Behind a servo motor's winding, a circuit board at bus voltage comes close to the earthed metal housing. A barrier is needed between them.

Sizes in mm, from the stator stack's rear face, on the axis:

- The housing's bore is 51.2 from 2.0 onwards; a shoulder lies in front of that, and the rear shield's register begins at 33.5.
- The board is 50.4 across and lies from 6.6 to 8.2.
- Three phase leads run along the wall from the board to 25.5, held by a moulded ring that is bonded to the barrier's inside.
- Surface distance from board to housing: at least 3, for a 560 V bus.
- Epoxy is cast inside it up to 10.5; class F winding.
- 6,000 a year, one to a motor.

There is only 0.4 mm a side between board and bore, so the barrier has to be a film. A tube with a 0.2 mm wall, wound from thinner plies of polyester film and faced for class F, comes ready round and only needs cutting to length. The seams of its plies must lie at least 3 mm apart, so that none opens a short way through to the housing. No mould is called for, and a moulded wall this thin would be hard to fill.

The outside is 51.1 mm, which leaves 0.05 mm all round for adhesive. The inside is then 50.7 mm and clears the board by 0.15 mm.

Length follows from the surface distance and the leads. The tube starts 2.5 mm behind the stack, just clear of the housing's shoulder, so the path from the board round its front edge is 4.1 mm. It is 24 mm long and ends at 26.5 mm, 1 mm past the ring that holds the leads.

CAD program (build123d, mm):

```python
"""Insulating tube. z runs rearwards from its front edge, which lies 2.5 behind the stator stack's rear face."""

import math
from build123d import *

LINER_T = 0.2
REAR_REGISTER_D = 51.2
BOND = 0.05  # a line of glue
FILM_D = REAR_REGISTER_D - 2 * BOND
FILM_LONG = 24


def outline(corners, plane=Plane.XY):
    """A face through corners (x, y) or (x, y, radius)."""
    with BuildSketch(plane) as face:
        with BuildLine():
            Polyline([c[:2] for c in corners], close=True)
        make_face()
        for radius in sorted({c[2] for c in corners if len(c) > 2}):
            spots = [c[:2] for c in corners if c[2:] == (radius,)]
            fillet([v for v in face.vertices() if any(math.dist((v.X, v.Y), s) < 1e-4 for s in spots)], radius)
    return face.sketch


def section(corners):
    """Half a section through a round piece, corners as (radius, z)."""
    return outline(corners, Plane.XZ)


def band(inner_d, outer_d, z0, z1):
    return section([(inner_d / 2, z0), (outer_d / 2, z0), (outer_d / 2, z1), (inner_d / 2, z1)])


with BuildPart() as tube:
    revolve(band(FILM_D - 2 * LINER_T, FILM_D, 0, FILM_LONG))

result = tube.part
```
